Twenty of these are needed a year, four to a drone. They hang a removable payload under its belly.

- The upper end butts against a flat face 55 mm above the top of the payload's roof. An M3 screw comes down through that face and reaches 6 mm into the post.
- The roof is 3 mm sheet. It goes over the post's lower end by a 6.6 mm hole, then slides 8 mm so that a 3.8 mm slot carries it.
- On two of the posts a latch lug stops the roof from sliding back. It stands 3.2 mm from the post's axis and reaches 6.6 mm above the roof.
- Load: 62 N in a hard landing, possibly all on one post.
- The screw is tightened with the payload already hanging, so the post must be held from the side.

It is a plain turning job: 6 mm aluminium bar, which passes the 6.6 mm hole and leaves the latch lug 0.2 mm of clearance.

A neck of 3.5 mm runs in the 3.8 mm slot. It is 3.4 mm long, so 3 mm sheet slides in with 0.4 mm to spare. Below it the full 6 mm head, 1.9 mm thick, overlaps the slot by 1.1 mm each side. The neck's 9.6 mm² carries 62 N at under 7 MPa, so handling and fit set its size, not strength. The lower edges of head and shoulder are chamfered 0.5 mm to lead the sheet in.

The top is tapped M3 for 8 mm, which takes the screw's 6 mm with room below. A 2 mm cross hole 13 mm from the top takes a bar, which holds the post while the screw is tightened.

CAD program (build123d, mm):

```python
"""Hanger post. Its shoulder, z = 0, is 0.4 mm above the top of the payload's roof, which hangs on the head by a keyhole; a bar through the cross hole holds the post while its screw is tightened."""

from build123d import *

LEAD_IN = 0.5  # chamfer on the lower edges of head and shoulder
ARM_Z = 126
PLATE_T = 2
LOWER_Z = ARM_Z - PLATE_T
BRIDGE_T = 8
POST_D = 6
NECK_D = 3.5
POST_HEAD = 1.9
POST_THREAD, NECK_L, TOMMY_D, TOMMY_AT = 8, 3.4, 2, 13
FLOOR_Z = 18
ROOM_H = 40
ROOF_Z = FLOOR_Z + ROOM_H
POST_L = LOWER_Z - BRIDGE_T - ROOF_Z - NECK_L
BOTTOM = (Align.CENTER, Align.CENTER, Align.MIN)
CUT = Mode.SUBTRACT


def outline(points, mode=Mode.ADD):
    """In the open sketch, the polygon through the points."""
    area = sum(a[0] * b[1] - a[1] * b[0] for a, b in zip(points, [*points[1:], points[0]]))
    Polygon(*(points if area > 0 else points[::-1]), align=None, mode=mode)


def bore(at, along, d, depth):
    """In the open part, a round hole."""
    with Locations(Plane(at, z_dir=along)):
        Cylinder(d / 2, depth, align=BOTTOM, mode=CUT)


def turned(points):
    """A half section (radius, z), to be revolved about z."""
    with BuildSketch(Plane.XZ) as half:
        outline(points)
    return half.sketch


r, top, neck = POST_D / 2, POST_L, -NECK_L
with BuildPart() as post:
    revolve(turned([(0, top), (r, top), (r, LEAD_IN), (r - LEAD_IN, 0), (NECK_D / 2, 0), (NECK_D / 2, neck), (r, neck), (r, neck - POST_HEAD + LEAD_IN), (r - LEAD_IN, neck - POST_HEAD), (0, neck - POST_HEAD)]))
    bore((0, 0, top), (0, 0, -1), 3, POST_THREAD)
    bore((0, 0, top), (0, 0, -1), 2.5, POST_THREAD + 2.5)
    bore((-r, 0, top - TOMMY_AT), (1, 0, 0), TOMMY_D, POST_D)

result = post.part
```
